Distances here run outward from a pepper mill's spindle axis, which this horizontal shaft points at: a pinion with a 4.5 mm bore covers 8.5 to 21.7 mm, a 1 mm thrust washer follows, then a frame boss bored 5.5 mm from 22.7 to 34 mm, and a crank arm 4 mm thick with a 4.5 mm square hole starts at 45 mm, held by a nut tapped M4 to 8.3 mm depth. The shaft turns the pinion by hand and keeps both shaft and pinion in place endwise; at worst the user puts 50 N on a knob 56 mm off the axis and 63 mm out, with the pinion's teeth locked at 7.3 mm radius, 11 mm out. Shaft and frame are plated with darkened brass. The kitchen is dry, and 10,000 are made a year.

The locked pinion is the hard case. The torque is 50 × 0.056 = 2.8 N m, so the teeth push with 2800 / 7.3 = 384 N, about 10.7 mm beyond the pinion's back. On the 4.56 mm seat that bends to about 440 MPa if the pinion's hub carries none of it. The torque adds 150 MPa of shear, which makes about 510 MPa together. Mild steel would yield, and so would soft-annealed 42CrMo4, so I use 42CrMo4 quenched and tempered to yield at 700 MPa or more.

The shaft is turned from 6.5 mm bar in steps that grow outward. A knurled seat presses into the pinion up to a shoulder at 21.7 mm. A 5.4 mm journal runs in the boss, and the full bar diameter begins 0.25 mm beyond it, which sets the end play.

The arm's square is milled to 4.53 mm for a drive fit. It measures 6.4 mm across its corners, so the 6.5 mm bar just gives them in full. The square is 3.8 mm long, shorter than the arm is thick, so the nut clamps the arm and not the shaft. An M4 stud ends it.

CAD program (OpenSCAD, mm):

```openscad
// Crank shaft, drawn upright: z runs outward from the spindle's axis.

$fn = 96;

BAR_W = 6.5;
LOOP_RIGHT = 29.5;
SIDE_BOSS_END = 34;
SIDE_BOSS_START = LOOP_RIGHT - BAR_W - 0.3;
SHAFT_BORE = 5.5;
RUNNING = 0.1;  // the plating takes half of this play
THRUST_T = 1;
PINION_HUB = SIDE_BOSS_START - THRUST_T;
PINION_BORE = 4.5;
PRESS = 0.06;
END_PLAY = 0.25;
M4 = [4, 0.7, 3];
RELIEF_W = 1.6;
LEAD_IN = 0.5;
SHAFT_D = 6.5;
SHAFT_START = 9;
SHAFT_END = 56;
ARM_X = 45;
ARM_T = 4;
SHAFT_STEPS = [
    [PINION_BORE / 2 - 0.3, SHAFT_START],
    [(PINION_BORE + PRESS) / 2, SHAFT_START + 1],
    [(PINION_BORE + PRESS) / 2, PINION_HUB],
    [(SHAFT_BORE - RUNNING) / 2, PINION_HUB],
    [(SHAFT_BORE - RUNNING) / 2, SIDE_BOSS_END + END_PLAY]
];  // knurled seat, the pinion's shoulder, journal
SHAFT_SQUARE = [ARM_X, ARM_X + ARM_T - 0.2];  // shorter than the arm is thick, so that the nut clamps it
ARM_SQUARE = 4.5;
ARM_TIGHT = 0.03;  // the arm is a drive fit on the shaft

// Half outline of a threaded end with its relief and lead-in.
function stud(shoulder, end, size = M4) =
    let (r = size[0] / 2, relief = size[2] / 2, way = end > shoulder ? 1 : -1)
    [
        [relief, shoulder],
        [relief, shoulder + way * RELIEF_W],
        [r, shoulder + way * RELIEF_W],
        [r, end - way * LEAD_IN],
        [r - LEAD_IN, end],
        [0, end]
    ];

module shaft() {
    rotate_extrude()
        polygon(concat(
            [[0, SHAFT_START]],
            SHAFT_STEPS,
            [[SHAFT_D / 2, SIDE_BOSS_END + END_PLAY], [SHAFT_D / 2, SHAFT_SQUARE[1]]],
            stud(SHAFT_SQUARE[1], SHAFT_END)
        ));
}

module around_square() {
    translate([0, 0, ARM_X])
        linear_extrude(height = ARM_T)
            difference() {
                circle(r = SHAFT_D);
                square(ARM_SQUARE + ARM_TIGHT, center = true);
            }
}

difference() {
    shaft();
    around_square();
}
```
